- Connects a servo to a belly door and swings it 90° downward and outward. One per door; 12 a year.
- Datum: the servo's axis, which is also the door's hinge. Distances are inboard and down.
- The shaft ends in a 9.96 mm square, 6.15 mm long, with an M5 thread for a screw and a plain washer, 10 mm across.
- The fixed belly skin ends 43 mm inboard and 54 to 58 mm down. On the servo's side its opening has a 7 mm corner, which brings the skin to 46 mm inboard and 59 mm down at the arm's face. The opening's end edge lies 1.15 mm from that face. The arm must pass these edges throughout the swing.
- The door's inner face is about 61 mm down at 78 mm inboard, 67 mm at 145 and 68 mm at 195. The door is thin plastic and can't take screws.
- Peak torque is 17 N m.
- Open to rain and dust when the door is down.

A straight arm would hit the belly skin, because the hinge lies outboard of the opening. The skin's edge is 72 mm from the axis, and 75 mm in the opening's corner. I therefore lead the arm round it in an arc centred on the hinge, with an inner radius of 78 mm. At every door angle that leaves at least about 3 mm in the corner and 6 mm along the rest of the edge. Sideways, the arm has 1.15 mm to the opening's end.

The whole shape is flat, so it is laser-cut from 6.35 mm 6061. That is 0.2 mm thicker than the shaft's square is long, so a washer can clamp the arm. The plain M5 washer can't: at 10 mm across it drops into the square hole. I therefore fit a large M5 washer, 15 mm across (ISO 7093), in its place. It overlaps the arm by 2.4 mm at the hole's sides and 0.3 mm at its corners. The program draws only the arm, so this washer still has to be added to the product's model. The hole is broached to 10.12 mm, and retaining compound takes up the play.

The neck is 16 mm wide. Even the full 17 N m there gives only 63 MPa. At its end, a foot about 120 mm long follows the door's inner face and is glued to it, which spreads the load along the thin skin.

CAD program (CadQuery, mm):

```python
"""Door driving arm."""

import math
import cadquery as cq

BOND = 0.15  # glue line
PLY = 9
PLATE = 6.35
SERVO_SEAT = 23
SHAFT_SOCKET = 10.12  # takes a large M5 washer, 15 across; the plain one drops in
BALL_W = 9
NOSE_Y = 2640
COWL_Y = 134
SILL_Z = 1205
POD_LEAN = 1.3
POD_WALL = 3.6
FIREWALL_ROW = (COWL_Y, 426, 565, 1335, SILL_Z, 3.0, 3.6)
POD = [(NOSE_Y, 0, 778, 778, 778, 2, 2), (2570, 125, 680, 900, 788, 2, 2.1), (2430, 204, 622, 1008, 815, 2.1, 2.4), (2150, 287, 575, 1150, 880, 2.2, 2.9), (1800, 346, 552, 1258, 955, 2.3, 3.3),
       (1400, 382, 542, 1322, 1032, 2.4, 3.6), (1000, 402, 540, 1343, 1098, 2.5, 3.7), (600, 415, 545, 1335, 1152, 2.7, 3.7), FIREWALL_ROW]
DOOR_Y = (1040, 1612)
DOOR_HINGE = (245, 612)
DOOR_NECK = (78, 94)


def sin(angle):
    return math.sin(math.radians(angle))


def cos(angle):
    return math.cos(math.radians(angle))


def tan(angle):
    return math.tan(math.radians(angle))


def steps(first, last, count):
    return [first + (last - first) * k / (count - 1) for k in range(count)]


def spline_through(places, values, at):
    """A natural cubic spline, its first and last cubics carried on past its ends."""
    count, gaps = len(places), [b - a for a, b in zip(places, places[1:])]
    bend, factor = [0.0] * count, [0.0] * count
    for k in range(1, count - 1):
        pivot = 2 * (gaps[k - 1] + gaps[k]) - gaps[k - 1] * factor[k - 1]
        factor[k] = gaps[k] / pivot
        bend[k] = (6 * ((values[k + 1] - values[k]) / gaps[k] - (values[k] - values[k - 1]) / gaps[k - 1]) - gaps[k - 1] * bend[k - 1]) / pivot
    for k in range(count - 2, 0, -1):
        bend[k] -= factor[k] * bend[k + 1]
    k = min(max(sum(place <= at for place in places), 1), count - 1)
    b = (at - places[k - 1]) / gaps[k - 1]
    a = 1 - b
    return a * values[k - 1] + b * values[k] + ((a**3 - a) * bend[k - 1] + (b**3 - b) * bend[k]) * gaps[k - 1] ** 2 / 6


def hull_row(y):
    """The row at y. Sizes run smoothly over the root of the distance from the tip, which rounds the tip."""
    places = [math.sqrt(abs(r[0] - NOSE_Y)) for r in POD]
    return [spline_through(places, [r[i] for r in POD], math.sqrt(abs(y - NOSE_Y))) for i in range(1, 7)]


def hull_point(y, turn):
    """The skin at y; turn is 0 at the right side's widest line, 90 on top and -90 below."""
    half, bottom, top, mid, above, below = hull_row(y)
    high, power = (top - mid, above) if turn >= 0 else (mid - bottom, below)
    reach = (abs(cos(turn)) ** power + abs(sin(turn)) ** power) ** (-1 / power)
    rise = high * reach * sin(turn)
    return cq.Vector((half - tan(POD_LEAN) * abs(rise)) * reach * cos(turn), y, mid + rise)


def hull_normal(y, turn):
    along = hull_point(y + 0.01, turn) - hull_point(y - 0.01, turn)
    round_about = hull_point(y, turn + 0.01) - hull_point(y, turn - 0.01)
    return along.cross(round_about).normalized()


def hull_inside(y, turn, inset, shift=0.0):
    """A point inset from the skin, in the plane at y + shift."""
    normal = hull_normal(y, turn)
    flat = cq.Vector(normal.x, 0, normal.z)
    return hull_point(y, turn) + cq.Vector(0, shift, 0) - flat * ((inset + shift * normal.y) / flat.Length**2)


def section_point(y, thick, turn):
    """The edge of a frame, where the tighter of its two faces meets the skin."""
    normal = hull_normal(y, turn)
    flat = cq.Vector(normal.x, 0, normal.z)
    point = min((hull_inside(y + way * thick / 2, turn, POD_WALL + BOND / 1.5) for way in (1, -1)), key=lambda p: p.dot(flat))
    return point.x, point.z


def polar(r, turn):
    return r * cos(turn), r * sin(turn)


def lever(base, hub, reach, tip=9):
    """A hub and a round tip on the x axis, joined by their tangents."""
    lean = (hub - tip) / reach
    out = math.sqrt(1 - lean**2)
    return (
        base.moveTo(hub * lean, hub * out)
        .threePointArc((-hub, 0), (hub * lean, -hub * out))
        .lineTo(reach + tip * lean, -tip * out)
        .threePointArc((reach + tip, 0), (reach + tip * lean, tip * out))
        .close()
        .extrude(PLATE)
    )


SHAFT_TOP = SERVO_SEAT - BALL_W / 2
DOOR_ARM_Y = DOOR_Y[0] - 2 - PLY + SHAFT_TOP - PLATE / 2


def make_door_arm():
    """A gooseneck about the hinge, with a foot that is bonded to the door. x runs outboard and y up."""
    base = cq.Workplane("XY", origin=(0, 0, -PLATE / 2))
    sole = [(x - DOOR_HINGE[0], z - DOOR_HINGE[1]) for x, z in (section_point(DOOR_ARM_Y, PLATE, turn) for turn in steps(-86, -50, 9))]

    inner, outer = DOOR_NECK
    neck = (
        base.moveTo(*polar(inner, 119))
        .threePointArc(polar(inner, 180), polar(inner, 240))
        .lineTo(*polar(outer, 240))
        .threePointArc(polar(outer, 180), polar(outer, 119))
        .close()
        .extrude(PLATE)
    )

    upper = [(x, z + 14) for x, z in sole[::-1]]
    foot = (
        base.spline([(x, z - 10) for x, z in sole])
        .lineTo(*upper[0])
        .spline(upper[1:], includeCurrent=True)
        .close()
        .extrude(PLATE)
    )
    window = base.polyline([(-200, -100), (-inner, -100), (-inner, 0), (-200, 0)]).close().extrude(PLATE)
    foot = foot.intersect(window)

    arm = lever(base, 14, sum(DOOR_NECK) / 2, 7).rotate((0, 0, 0), (0, 0, 1), 125)
    door = base.spline(sole).lineTo(sole[-1][0], -150).lineTo(sole[0][0], -150).close().extrude(PLATE)
    socket = base.rect(SHAFT_SOCKET, SHAFT_SOCKET).extrude(PLATE)
    return neck.union(foot).union(arm).cut(door).cut(socket)


result = make_door_arm()
```
